Eighty a year, two per machine: the piece that presses a toothed belt into its jaw and passes the belt's pull to a sliding frame. Take the frame bridge's top and the centre of its window as datum. The window is 18.2 mm across and 30.2 along the belt, with 3.5 mm corners, and the belt's back lies 7.3 below the top. The belt is 20 wide. Four M3 screws at ±13.5 across and ±10 along run from a cap above to the jaw below. The cap is 35 × 38 mm and has a lengthwise groove, 21.2 wide and 2.3 deep, between its legs. Each piece passes on up to 220 N, in both directions.

The belt must be pinched by the screws, not by the bridge. The tongue is therefore 7.6 mm long where the belt lies 7.3 down, and the flange floats 0.3 mm above the bridge.

The same tongue drives the frame by the ends of the window. It measures 18 × 30 mm, with 0.1 mm of play on each side, and its 4 mm corners clear the window's 3.5. The flat end is 10 mm wide and about 7 deep, so 220 N gives roughly 3 MPa, which suits 6061. The piece is milled, tongue first, then the back.

The flange is 35 × 38 mm like the cap and 5.7 thick, with four 3.4 mm holes. On its back a land, 21 wide and 2 high, keeps the cap centred. It is 0.3 mm lower than the groove is deep, so the cap bears only on its legs, right under the screws.

The model, in FreeCAD:

```python
"""Belt presser. Its tongue bears on the belt's back. Origin: the underside of its flange."""

import FreeCAD as App
import Part
from FreeCAD import Vector

SIDES = (-1, 1)


def corners(a, b):
    return [(i * a, j * b) for j in SIDES for i in SIDES]


CLEARANCE = {3: 3.4, 4: 4.5, 5: 5.5, 6: 6.6, 8: 9.0}
BELT_BACK = 2
PULLEY_D = 125.4
FRAME_TOP = 57
BRIDGE_T = 15
CLAMP_W = 35
CLAMP_L = 38
CLAMP_SCREWS = corners(13.5, 10)
CLAMP_TONGUE = (18, 30)
CLAMP_LAND = (21, 2)
PRESSER_T = 5.7
BELT_TOP = PULLEY_D / 2 + BELT_BACK
CLAMP_Z = FRAME_TOP + BRIDGE_T + 0.3


def slab(width, length, z0, z1):
    return Part.makeBox(width, length, z1 - z0, Vector(-width / 2, -length / 2, z0))


flange = slab(CLAMP_W, CLAMP_L, 0, PRESSER_T)
land = slab(CLAMP_LAND[0], CLAMP_L, PRESSER_T, PRESSER_T + CLAMP_LAND[1])

tongue = slab(*CLAMP_TONGUE, BELT_TOP - CLAMP_Z, 0)
tongue = tongue.makeFillet(4, [e for e in tongue.Edges if e.BoundBox.ZLength > 1])

holes = [
    Part.makeCylinder(CLEARANCE[3] / 2, PRESSER_T, Vector(x, y, 0))
    for x, y in CLAMP_SCREWS
]

result = flange.multiFuse([land, tongue]).removeSplitter().cut(holes)
Part.show(result)
```
